Staff open and close two large ports in a bench bioreactor's 11 mm thick steel lid by hand, sometimes with wet gloves, and each port needs a removable closure: 600 a year. Measured down from the lid's top face, a port has an M26 x 1 thread with a 0.5 mm mouth chamfer, cut to 8 mm but not fully formed over the last 1.5 mm, then a flat floor at 9.5 mm and a 19 mm bore, with a 0.5 mm chamfer at its upper edge, through to the culture side; above the lid, nothing else stands within 23 mm of the port's axis. A 19 x 2 mm EPDM O-ring seals on that floor against 0.5 bar gauge and should come out with the closure, which is washed with detergent, wiped with 70% ethanol and steamed in an autoclave at 121 °C.

Pressure lifts the plug with only about 0.05 x 491 = 25 N, taken over the port's full 25 mm, so handling and cleaning set the shape. It is turned from 316L bar, slotted and electropolished.

The 28.5 mm head lands on the lid outside the 27 mm chamfered mouth. That stop leaves 1.6 mm between the plug's shoulder and the port's floor, so the 2 mm O-ring is squeezed by 20% however hard someone tightens. Sealing there also keeps culture out of the thread.

An 18.8 mm nose fills the 19 mm bore and ends flush with the lid's underside, which leaves a 0.1 mm gap instead of a pocket. The O-ring sits stretched on a 19.3 mm neck, behind a 19.9 mm bead that brings it out with the plug.

The thread stops 6.5 mm down, clear of the port's unfinished turns. The head is 15 mm high for a finger grip, and a slot 1.5 mm wide and 2 mm deep takes a screwdriver when wet gloves slip.

The model, in build123d:

```python
"""Large plug."""

from build123d import *

DOWN = (Align.CENTER, Align.CENTER, Align.MAX)
EDGE, HEAD_EDGE = 0.5, 0.8  # chamfers
SLOT_W, SLOT_DEPTH = 1.5, 2  # for a screwdriver
PLAY = 0.1  # of a spigot in its bore
SQUEEZE = 0.8
PLATE_T = 11
PORT_DEPTH = 9.5
TAP_LEAD = 1.5
LARGE_PORT = (26, 1, 25, 19)  # M26 x 1, its core, the bore below
PROBE_PORT = (20.4, 1.41, 19, 12.4)  # PG13.5 to DIN 40430, for 12 mm electrodes
LARGE_PLUG = (28.5, 15)
LARGE_RING = (19, 2)
PROBE_RING = (14, 2)
PLUG_RELIEF = 1.5
NECK_STRETCH, BEAD_STRETCH, BEAD_H, BEAD_Z = 0.3, 0.9, 0.3, 0.2 - PORT_DEPTH  # over the O-ring's bore: an undercut neck keeps it on the plug


def section(*points):
    """The half section through (radius, height) points."""
    with BuildSketch(Plane.XZ) as half:
        Polygon(*points, align=None)
    return half.sketch


def rims(builder, diameter):
    """The circular edges of that diameter, lowest first."""
    return sorted((e for e in builder.edges().filter_by(GeomType.CIRCLE) if abs(2 * e.radius - diameter) < 1e-6), key=lambda e: e.arc_center.Z)


def tapped_depth(port):
    return PORT_DEPTH - TAP_LEAD * port[1]


def plug_depth(port):
    """The probe plug is threaded to its shoulder, like a probe; the large plug stays clear of what the tap's lead leaves unfinished."""
    return PORT_DEPTH - SQUEEZE * PROBE_RING[1] - port[1] / 2 if port == PROBE_PORT else tapped_depth(port) - TAP_LEAD * port[1]


def make_plug(port, head, ring, *nose):
    """Its head seats on the plate, and its shoulder then squeezes the O-ring on the port's floor."""
    r, root, end, shoulder = port[0] / 2, port[2] / 2 - EDGE, -plug_depth(port), SQUEEZE * ring[1] - PORT_DEPTH
    bead = (ring[0] + BEAD_STRETCH) / 2
    neck = [(bead, BEAD_Z), (bead, BEAD_Z + BEAD_H), ((ring[0] + NECK_STRETCH) / 2, shoulder), (root, shoulder)]
    land = [(root, end - port[1] / 2)] if end - port[1] / 2 > shoulder + PLAY else []
    with BuildPart() as plug:
        revolve(section(*nose, *neck, *land, (r, end), (r, -PLUG_RELIEF), (root, -PLUG_RELIEF), (root, 0), (head[0] / 2, 0), (head[0] / 2, head[1]), (0, head[1])), Axis.Z)
        chamfer(rims(plug, head[0])[-1], HEAD_EDGE)
        with Locations((0, 0, head[1])):
            Box(head[0], SLOT_W, SLOT_DEPTH, align=DOWN, mode=Mode.SUBTRACT)
    return plug.part


nose = LARGE_PORT[3] / 2 - PLAY

result = make_plug(LARGE_PORT, LARGE_PLUG, LARGE_RING, (0, -PLATE_T), (nose - EDGE, -PLATE_T), (nose, EDGE - PLATE_T), (nose, BEAD_Z))
```
